Behind a robot's battery door, two charging terminals face the battery's steel tray. Something must keep them apart. The datum is the door's inner face, midway between the terminals, x along the door, y up.

- The terminals end 18.5 mm behind the door. With their screws and lugs they reach x = ±67, and the lower lug reaches down to y = -43.
- They carry 48 V, from a battery that can feed a short circuit.
- The tray's edge comes to 25 mm behind the door.
- Two standoffs with M4 threads stand at x = ±45, y = 0. Their ends lie 20 mm behind the door.
- Battery plugs begin at x = 109 to one side; a handle begins at y = 51.5.
- The cables leave downward.
- 40 a year.

Only 5 mm lies between the standoffs and the tray, so the guard is a flat plate, 4 mm thick, which leaves 1 mm. Any screw head would use that up, so both M4 holes are countersunk.

Acetal insulates and is stiff enough to span from two screws. A flat outline needs only laser cutting; the two holes are drilled afterwards.

The plate is 170 x 100 mm. It reaches 18 mm past the terminals' screws at each end and 7 mm below the lower lug, yet stays 24 mm from the plugs and 1.5 mm below the handle. The terminals end 1.5 mm in front of it. Its edges are open, so the cables leave below without a notch.

The model, in FreeCAD:

```python
"""Terminal guard. Insulates the charging terminals from the battery and its tray.

z = 0 bears on the standoffs, 20 behind the door's inner face; z looks away from the door, so the countersinks face the tray.
"""

import FreeCAD as App
import Part
from FreeCAD import Vector

DOWN = Vector(0, 0, -1)
CLEAR = {3: 3.4, 4: 4.5, 5: 5.5, 6: 6.6, 8: 9, 10: 11, 12: 13.5}  # ISO 273 medium
SINK = 1.12  # ISO 10642: a head's radius over the thread's diameter
TERMINAL_GUARD = (170, 100, 4)
CHARGER_SCREWS = [(-45, 0), (45, 0)]


def holes(shape, d, points, way, depth):
    return shape.cut([Part.makeCylinder(d / 2, depth, p, way) for p in points])


def countersunk(shape, d, points, way, depth):
    """Clearance holes for ISO 10642 heads."""
    shape = holes(shape, CLEAR[d], points, way, depth)
    return shape.cut([Part.makeCone(SINK * d, 0, SINK * d, p, way) for p in points])


def level(points, z):
    return [Vector(p[0], p[1], z) for p in points]


long, high, t = TERMINAL_GUARD
guard = Part.makeBox(long, high, t, Vector(-long / 2, -high / 2, 0))
guard = guard.makeFillet(6, [e for e in guard.Edges if e.BoundBox.ZLength > t / 2])
guard = countersunk(guard, 4, level(CHARGER_SCREWS, t), DOWN, t)

result = guard
Part.show(result)
```
